Twelve M12 cap screws hold the robot's wrist to its forearm, and their heads would sit straight on cast aluminium. Design what goes between.

The screws stand on a 116 mm circle, evenly spaced, each tightened to about 40 kN. Their heads are 18 mm across, and the holes in the casting 13.5 mm. The seat is the flat top of a round pad inside the hollow forearm, 142 mm in diameter and concentric with the circle. It is reached through a round opening of the same diameter, straight above it. The aluminium yields at about 165 MPa.

The joint must pass 3.1 kN m of peak torque by friction, so the preload has to last for years of reversing load. The opening is closed by a cover, and the inside stays dry. Yearly need: 400.

Directly under a head, 40 kN on 111 mm² is 360 MPa, more than twice what the aluminium stands. It would sink in and the preload would go.

Twelve loose washers would spread the load too, but one ring is quicker to place and can't be left out at one screw. It is laser-cut from 4.76 mm C45, which is harder than mild steel under the heads, and blackened, since the forearm is dry inside.

Through that thickness the load spreads from 18 to about 27.5 mm, cut off a little by the ring's edges, so the casting sees 40 kN on about 420 mm², or 95 MPa. The outside is 140 mm: the ring passes the opening with 1 mm to spare all round, and ends 1 mm inside the pad's edge. The 92 mm bore leaves the same 5.25 mm of steel inside the 13.5 mm holes as outside, and every head lies fully on the ring.

The part in CadQuery (millimetres):

```python
"""Clamp ring."""

import cadquery as cq

PLATE_T = 4.76
CLEAR = {3: 3.4, 4: 4.5, 5: 5.5, 6: 6.6, 8: 9, 10: 11, 12: 13.5, 16: 17.5, 20: 22, 24: 25}

out_bolts = (116, 12, 12)  # circle, count, thread
CLAMP_RING = (92, 140)  # spreads the A5 screws' preload on the aluminium

circle, count, thread = out_bolts

result = (
    cq.Workplane("XY")
    .circle(CLAMP_RING[1] / 2)
    .circle(CLAMP_RING[0] / 2)
    .extrude(PLATE_T)
    .faces(">Z")
    .workplane(origin=(0, 0, PLATE_T))
    # Evenly spaced; half a pitch off the x axis
    .polarArray(circle / 2, 180 / count, 360, count)
    .hole(CLEAR[thread])
)
```
